Eleven air pads on the carriage of a measuring machine each need their own 4 mm hose at 0.4 MPa. This distributor sits on a flat, 12 mm thick wall between them. One 6 mm hose feeds it through a push-in fitting with an M10x1 thread; the outlets are M5 push-in fittings, 8 mm across. Two of the pads have their fittings 12 mm above this wall, beyond the distributor's ends; the others sit on neighbouring walls and below. Six hoses leave toward the front and five toward the rear. Each pad draws up to 3.9 normal litres a minute, and all must see the same pressure. Two M4 screws hold it. We make 200 machines a year.

Hoses leave to both sides, so two rows of six ports serve the eleven pads, and a plug closes the twelfth. A port pitch of 12 mm leaves 4 mm between fittings. With one pitch more at each end the bar is 96 mm long.

It is sawn from 25 x 20 mm flat bar in 6061-T6, so the outside needs no milling. One gallery, 9 mm across, is drilled 84 mm deep from the inlet end and stops 12 mm short of the other, so no second plug is needed. Its 64 mm² is large beside a flow of 43 litres a minute, and the ports see nearly the same pressure. The M5 ports are drilled into it from both sides.

Gallery and ports lie 12 mm above the mounting face, level with the fittings of the two pads on the same wall. The two M4 holes sit at opposite corners: one passes beside the gallery, the other beyond its blind end.

A bare bar can neither pass air nor be screwed on, so all the part's work lies in its fifteen holes. Their x and y count from the middle of the mounting face, with the inlet at x = 48. The 9 mm gallery is also the core hole for M10x1, which is cut 7 mm deep in its mouth. The M5 ports, at x = ±6, ±18 and ±30 on both long sides, are 9.5 mm deep and so reach 1.5 mm into the gallery. The screws pass through 4.5 mm holes at (36, 8.5) and (-43, -8.5); the first leaves 1.75 mm of wall to the gallery and 1.25 mm to the nearest port, enough for 0.4 MPa.

CAD program (OpenSCAD, mm):

```openscad
// Long manifold.

$fn = 96;

MANIFOLD_W = 25;
MANIFOLD_H = 20;
PORT_PITCH = 12;
PORT_Z = 12;
eps = 0.02;

function manifold_length(rows) = (rows + 2) * PORT_PITCH;

// Runs along +z from its mouth at the origin.
module bore(d, depth) {
    translate([0, 0, -eps])
        cylinder(d = d, h = depth + eps);
}

// The inlet lies at +x, and the ports on both long sides.
module manifold(rows) {
    half = manifold_length(rows) / 2;

    difference() {
        translate([-half, -MANIFOLD_W / 2, 0])
            cube([2 * half, MANIFOLD_W, MANIFOLD_H]);

        translate([half, 0, PORT_Z])
            rotate([0, -90, 0]) {
                bore(9, 2 * half - 12);  // gallery
                bore(10, 7);
            }

        for (side = [1, -1], k = [0 : rows - 1])
            translate([(k - (rows - 1) / 2) * PORT_PITCH, side * MANIFOLD_W / 2, PORT_Z])
                rotate([side * 90, 0, 0])
                    bore(5, MANIFOLD_W / 2 - 3);

        // for the M4 screws
        for (p = [[half - 12, 8.5], [5 - half, -8.5]])
            translate(p)
                bore(4.5, MANIFOLD_H + eps);
    }
}

manifold(6);
```
